- Holds a cable spool on a robot's wrist, centred on the bend axis, and turns with it ±130 degrees at up to 254 deg/s.
- Datum: bend axis (along y) and wrist centre; x rearward, z up.
- Wrist: a lug facing rearward at x = −77, z = −55, with two M5 threads at y = −16.5 and −27.5.
- Spool: seats at y = 3.5, on its +y side. Three M4 screws lie on radius 20 at −60, 15 and 165 degrees, from rearward toward down.
- Two flat cables, 18 mm wide together and 3 mm thick, leave the spool just below the axis. They cross to the other side and run down to a clamp with two M4 screws, 34 mm apart, 47 mm below the axis.
- Room: a motor's flange ends at y = −3.5 and, below, at z = −40, with the motor's body 1 mm inside both. A fixed cable guide begins at y = 6.
- The load is only spool and cables. 800 a year.

Only 9.5 mm lies between motor and guide, so the arm has to be a flat sheet there. Steel of 4 mm leaves 3 mm to the motor and 2.5 mm to the guide, and it still holds an M4 thread of more than five turns. That lets all five screws go straight into the sheet, with no nuts in the gaps.

The lug faces at right angles to the spool, so one bend makes the foot. It is 20 mm wide and 38 mm long, and both M5 holes lie well clear of the bend.

From the foot the sheet widens into a plate behind the spool and its clamp. A window of 26 × 24 mm, centred 12 mm below the axis, lets both cables through to the motor side, where they have 4 mm beside the motor's body.

The blank is laser-cut S355, then tapped, bent once, tumbled and powder coated with its threads plugged.

The model, in OpenSCAD:

```openscad
// Spool arm. The origin lies at the brief's x = -77, y = 3.5, z = -55; here x points down, y as in the brief, and z rearward.

$fn = 96;
eps = 0.01;

CLEAR_M5 = 5.5;
TAPPED = 4;
SHEET = 4;
BEND_R = 4;
SPOOL_CLAMP_PITCH = 34;

function polar(radius, degrees) = radius * [cos(degrees), sin(degrees)];

SPOOL_FOOT_SPOTS = [[0, -20], [0, -31]];  // where the spool's arm is screwed to a lug under the motor's pad
SPOOL_R = 28.5;
SPOOL_NOSE = 8.5;
SPOOL_SPOTS = [for (a = [-60, 15, 165]) polar(SPOOL_R - SPOOL_NOSE, a)];  // the cables turn inward round the first of these bosses

SPOOL_AXIS = [-55, 77];
SPOOL_CLAMP_AT = [0, 47];
CLAMP_SPOTS = [for (side = [-1, 1]) SPOOL_CLAMP_AT + [side * SPOOL_CLAMP_PITCH / 2, 0]];

width = 20;
foot = 38;
leg = 12;
foot_corner = 4;
window = [26, 24];
window_r = 4;

function unit(v) = v / norm(v);

// The points of a corner p between a and b, rounded to radius r.
function rounded(a, p, b, r) =
    let (
        u = unit(a - p),
        v = unit(b - p),
        half = acos(u * v) / 2,
        centre = p + unit(u + v) * r / sin(half),
        first = p + u * r / tan(half) - centre,
        start = atan2(first.y, first.x),
        side = sign(u.y * v.x - u.x * v.y),
        sweep = side * (180 - 2 * half),
        n = ceil($fn * abs(sweep) / 360)
    )
    [for (i = [0 : n]) centre + polar(r, start + sweep * i / n)];

// A shape through corners [u, v] or [u, v, radius].
module outline(points) {
    n = len(points);
    flat = [for (p = points) [p[0], p[1]]];
    polygon([
        for (i = [0 : n - 1])
            each len(points[i]) < 3
                ? [flat[i]]
                : rounded(flat[(i + n - 1) % n], flat[i], flat[(i + 1) % n], points[i][2])
    ]);
}

module plate() {
    rotate([90, 0, 0])
        linear_extrude(SHEET)
            difference() {
                outline([
                    [10, leg - eps], [10, 60, 10], [0, 103, 4], [-81, 103, 16],
                    [-81, 56, 20], [-10, 30, 10], [-10, leg - eps]
                ]);
                translate(SPOOL_AXIS) {
                    translate([12, 0])
                        offset(r = window_r)
                            square(window - 2 * [window_r, window_r], center = true);
                    for (spot = concat(SPOOL_SPOTS, CLAMP_SPOTS))
                        translate([spot.y, spot.x])
                            circle(d = TAPPED);
                }
            }
}

module angle() {
    intersection() {
        rotate([90, 0, 90])
            linear_extrude(width + 2 * eps, center = true)
                outline([
                    [-foot, 0], [0, 0, BEND_R + SHEET], [0, leg],
                    [-SHEET, leg], [-SHEET, SHEET, BEND_R], [-foot, SHEET]
                ]);
        translate([0, 0, -eps])
            linear_extrude(leg + 2 * eps)
                outline([
                    [-width / 2, -foot, foot_corner], [width / 2, -foot, foot_corner],
                    [width / 2, eps], [-width / 2, eps]
                ]);
    }
}

difference() {
    union() {
        angle();
        plate();
    }
    for (spot = SPOOL_FOOT_SPOTS)
        translate([spot.x, spot.y, -eps])
            cylinder(d = CLEAR_M5, h = SHEET + 2 * eps);
}
```
